- Fixed foot of a robot that carries 210 kg; 2,000 yearly; oil mist, splashes.
- Datum: underside centre; x forward, y left, z up, mm.
- Mounting plate: eight M24, 55 either side of each diagonal at radius 412; Ø20 pins at 45° and 225° there. A Ø620 × 5 disc lies on it, carrying a cable loop.
- Slewing gear at z 270: Ø396, 16 M16 on Ø300; oil drain at radius 182, 60°.
- Central cable sleeve: Ø112, four M6 on Ø150 at z 240.
- Cable clamp: M12, radius 178, 169°, overhead.
- Cable box at x −290: M8 at y ±95, z 87/177; Ø120 passage at z 135.
- Slewing stop at x −263, z 222: M16 at y ±60, Ø20 dowels at y ±100; 196 kN sideways.
- Lifting frames: M20 at (±155, ±350).
- Zeroing post: Ø10, radius 298, 141°, z 252.
- Tipping: 27 kNm.

The foot must be wide for its bolts, narrow at the gear and hollow for the cable loop. That makes a bell, sand-cast upright in ductile iron round one core.

- The foot is 770 mm across and 30 mm thick, milled to 28 under the bolts, with cut corners just outside them.
- The deck under the gear is 33 mm thick, milled to 30 under the gear's screws and round the sleeve. A recess 3 mm deep centres the gear's output.
- A tunnel leads from the bell to the cable box. Bosses inside it give depth to the stop's screws and dowels.
- In a hit each dowel presses 98 kN on 20 × 20 mm of iron, or 245 MPa. Both must share it, so their holes are reamed through the stop's tray once that is screwed on.
- A rebate 5.3 mm deep under the foot takes the disc.

Walls have 1.5° of draft, and the main faces 3 mm of stock. They are milled, and the holes are drilled in a jig.

CAD program (CadQuery, mm):

```python
"""Base."""

import math
import cadquery as cq

DRAFT = math.tan(math.radians(1.5))
LEAN = math.tan(math.radians(30))  # of the leads
STOCK = 3  # left on cast faces that are machined
PITCH = {6: 1, 8: 1.25, 12: 1.75, 16: 2}
CLEAR = {16: 17.5, 24: 26}


def polar(radius, angle):
    return radius * math.cos(math.radians(angle)), radius * math.sin(math.radians(angle))


def turned(profile):
    """A round piece from points (diameter, z) or (diameter, z, radius)."""
    spots = [cq.Vector(p[0] / 2, p[1]) for p in profile]
    section = cq.Workplane("XZ").moveTo(spots[0].x, spots[0].y)
    for k in range(1, len(spots)):
        p = spots[k]
        if len(profile[k]) == 2:
            section = section.lineTo(p.x, p.y)
            continue
        radius = profile[k][2]
        a, b = (spots[k - 1] - p).normalized(), (spots[k + 1] - p).normalized()
        half = a.getAngle(b) / 2
        run = radius / math.tan(half)
        start, end = p + a * run, p + b * run
        middle = p + (a + b).normalized() * (radius / math.sin(half) - radius)
        section = section.lineTo(start.x, start.y).threePointArc((middle.x, middle.y), (end.x, end.y))
    return section.close().revolve(360, (0, 0, 0), (0, 1, 0))


def rod(d, z0, z1, points=((0, 0),)):
    return cq.Workplane("XY", origin=(0, 0, z0)).pushPoints(points).circle(d / 2).extrude(z1 - z0)


def inset(z):
    """How far the draft has narrowed an outline at a height."""
    return (z + STOCK) * DRAFT


def drafted(wires):
    return cq.Workplane(obj=cq.Solid.makeLoft(wires, True))


LEAD, RING_LEAD = 0.7, 2  # of pilots and bearing seats, and of bores that an O-ring is pushed into


def reamed(d, depth):
    core, deep = (d - 0.2, depth + 0.5) if d < 13 else (d - 0.5, depth)
    foot = [(core, -depth), (core, -deep)] if deep > depth else [(core, -depth)]
    return turned([(0, 0.2), (d, 0.2), (d, -depth), *foot, (0, -deep - 0.3 * core)])


def tapped(m, depth, pitch=None):
    pitch = pitch or PITCH[m]
    core, deep = round(m - pitch + 0.01, 1), depth + 4.5 * pitch
    return turned([(0, 0.2), (m, 0.2), (m, -depth), (core, -depth), (core, -deep), (0, -deep - 0.3 * core)])


def placed(tool, origin, normal=(0, 0, 1), x=(1, 0, 0), points=((0, 0),)):
    """Copies of a hole's shape, with their mouths on a plane."""
    shape = tool.val()
    return cq.Workplane(cq.Plane(origin, x, normal)).pushPoints(points).eachpoint(lambda loc: shape.moved(loc), True)


PILOT = 3  # depth of the recess that centres an output
A1_OUT_D = 396
A1_BOLTS = [polar(150, 22.5 * k) for k in range(16)]
A1_DRAIN = polar(182, 60)  # a port in the output's face, from the foot of the oil room

FOOT, FOOT_CORNER, FOOT_T = 770, 125, 28
BASE_TOP, BASE_DECK = 270, 240  # the face under the A1 reducer, and the underside of that deck
TUNNEL_X, TUNNEL_Z, TUNNEL_D = -290, 135, 120
SLEEVE_D = 112  # the bore for the cable sleeve
GLIDE_D, GLIDE_T = 620, 5  # the plate lies in a rebate of the foot, and the harness rolls on it
FORK_X, FORK_Y = 200, 350
FOOT_BOLTS = [polar(math.hypot(412, 55), 45 + 90 * k + s * math.degrees(math.atan2(55, 412)))
              for k in range(4) for s in (-1, 1)]  # 8 x M24
FOOT_PINS = [polar(412, 45), polar(412, 225)]
FORK_PADS = [(sx * (FORK_X - 28), sy * FORK_Y) for sx in (1, -1) for sy in (1, -1)]
FORK_BOLTS = [(sx * (FORK_X - 45), sy * FORK_Y) for sx in (1, -1) for sy in (1, -1)]
SLEEVE_SCREWS = [polar(75, 45 + 90 * k) for k in range(4)]
CONNECTOR_SCREWS = [(x, y) for x in (-95, 95) for y in (-100, -10)]
POST_R, POST_AT = 298, 141  # the post with the notch of A1
POST = polar(POST_R, POST_AT)
LEDGE_Z = 222  # under the stop of A1
TRAY_X = -263
TRAY_SCREW_Y = 60
TRAY_PIN_Y = 100
TRAY_PIN_D = 20
TRAY_PIN_DEPTH = 20

# The casting's skin
a, b = FOOT / 2 - 30, FOOT / 2 - FOOT_CORNER - 12
octagon = [(a, -b), (a, b), (b, a), (-b, a), (-a, b), (-a, -b), (-b, -a), (b, -a)]
foot = drafted([
    cq.Workplane("XY", origin=(0, 0, z)).polyline(octagon).close().offset2D(30 - inset(z)).val()
    for z in (-STOCK, FOOT_T + 2)
])
column = turned([
    (0, 10), (660, 10), (530, 110, 200), (426, 228, 100),
    (422, BASE_TOP + PILOT + STOCK), (0, BASE_TOP + PILOT + STOCK),
])
housing = drafted([
    cq.Workplane("XY", origin=(-240, 0, z)).rect(192, 232).offset2D(24 - inset(z)).val()
    for z in (10, 255)
])
ledge = (
    cq.Workplane("XZ")
    .polyline([(TUNNEL_X - 80, LEDGE_Z + STOCK), (-232, LEDGE_Z + STOCK), (-230, 260), (TUNNEL_X - 80, 260)])
    .close()
    .extrude(150, both=True)
    .edges(cq.selectors.NearestToPointSelector((-232, 0, LEDGE_Z + STOCK)))
    .fillet(3)
)
dx, dy = -166 - POST[0], 118 - POST[1]
post = drafted([
    cq.Workplane("XY", origin=(POST[0] + dx / 2, POST[1] + dy / 2, z))
    .slot2D(math.hypot(dx, dy) + 2 * (20 - inset(z)), 2 * (20 - inset(z)), math.degrees(math.atan2(dy, dx)))
    .val()
    for z in (10, 255)
])
body = foot.union(column).union(housing).cut(ledge).union(post)

# The bell with its cable tunnel, and the flat that takes the connector box
bell = turned([
    (0, -70), (600, -70), (604, -STOCK), (602, 26, 20), (500, 106, 200), (384, BASE_DECK - STOCK, 16),
    (104, BASE_DECK - STOCK), (104, 275), (98, 330), (0, 330),
])
tunnel = cq.Workplane("YZ", origin=(TUNNEL_X - 10, 0, TUNNEL_Z)).circle(TUNNEL_D / 2).extrude(100)
for x, top in ((TUNNEL_X + 27, LEDGE_Z - 26), (-210, 234)):
    tunnel = tunnel.union(
        cq.Workplane("XY")
        .box(-120 - x, 232, top - 40, centered=(False, True, False))
        .edges("|X")
        .fillet(24)
        .translate((x, 0, 40))
    )
# bosses for the tray's screws and dowels
tunnel = tunnel.cut(
    cq.Workplane("XY", origin=(TRAY_X, 0, LEDGE_Z - 46))
    .pushPoints([(0, (TRAY_SCREW_Y + 130) / 2), (0, -(TRAY_SCREW_Y + 130) / 2)])
    .slot2D(130 - TRAY_SCREW_Y + 34, 34, 90)
    .extrude(46)
)
flat = cq.Workplane("XY").box(90, 340, 240).translate((TUNNEL_X - 45, 0, FOOT_T + 122))
# the flat where the gate is milled off
gate = cq.Workplane("XY").box(28, 100, 35).edges("|Z").fillet(12).translate((FOOT / 2 + 12, 0, 16.5))
tray_flat = cq.Workplane("XY").box(67, 304, 5).edges("|Z").fillet(12).translate((TRAY_X - 6.5, 0, LEDGE_Z + 2.5))
rooms = [bell, tunnel, flat, gate, tray_flat]

base_under = [
    rod(930, -STOCK - 1, 0),
    rod(176, BASE_DECK - STOCK - 1, BASE_DECK),
    turned([
        (0, BASE_DECK - 1), (SLEEVE_D + 2 * (RING_LEAD + 1) * LEAN, BASE_DECK - 1),
        (SLEEVE_D, BASE_DECK + RING_LEAD), (SLEEVE_D, BASE_TOP + 6), (0, BASE_TOP + 6),
    ]),
    rod(GLIDE_D + 4, -1, GLIDE_T + 0.3),
    rod(30, BASE_DECK - STOCK - 1, BASE_DECK, A1_BOLTS),
]
base_above = [
    rod(426, BASE_TOP + PILOT, BASE_TOP + PILOT + STOCK + 1),
    turned([
        (0, BASE_TOP), (A1_OUT_D, BASE_TOP), (A1_OUT_D, BASE_TOP + PILOT - LEAD),
        (A1_OUT_D + 2 * (LEAD + 1) * LEAN, BASE_TOP + PILOT + 1), (0, BASE_TOP + PILOT + 1),
    ]),
    rod(52, FOOT_T, FOOT_T + 3, FOOT_BOLTS),
    rod(116, FOOT_T, FOOT_T + 3, FORK_PADS),
    rod(34, 252, 252 + STOCK + 1, [POST]),
]

holder_mouth = (*polar(178, 168.75), BASE_DECK - STOCK - 3)
base_holes = [
    rod(CLEAR[24], 0, FOOT_T + 0.2, FOOT_BOLTS),
    rod(20, 0, FOOT_T + 2.2, FOOT_PINS),
    rod(20, 0, FOOT_T + 0.2, FORK_BOLTS),
    rod(CLEAR[16], BASE_DECK, BASE_TOP + 0.2, A1_BOLTS),
    placed(tapped(6, 12), (0, 0, BASE_DECK), normal=(0, 0, -1), points=SLEEVE_SCREWS),
    placed(tapped(8, 16), (TUNNEL_X, 0, 187), normal=(-1, 0, 0), x=(0, -1, 0), points=CONNECTOR_SCREWS),
    placed(turned([(0, 0.2), (19, 0.2), (19, -4), (0, -4 - 0.3 * 19)]), holder_mouth, normal=(0, 0, -1)),
    placed(tapped(12, 20), holder_mouth, normal=(0, 0, -1)),
    placed(tapped(16, 27), (TRAY_X, 0, LEDGE_Z), points=[(0, TRAY_SCREW_Y), (0, -TRAY_SCREW_Y)]),
    placed(reamed(TRAY_PIN_D, TRAY_PIN_DEPTH), (TRAY_X, 0, LEDGE_Z), points=[(0, TRAY_PIN_Y), (0, -TRAY_PIN_Y)]),
    placed(reamed(10, 13), (*POST, 252)),
    rod(10, BASE_TOP - 16, BASE_TOP + 0.2, [A1_DRAIN]),
    # the drain plug
    placed(tapped(16, 28, pitch=1.5), (*polar(213, 60), 252), normal=(*polar(1, 60), 0), x=(*polar(1, -30), 0)),
]

for tool in rooms + base_under + base_above + base_holes:
    body = body.cut(tool, clean=False)

result = body
```
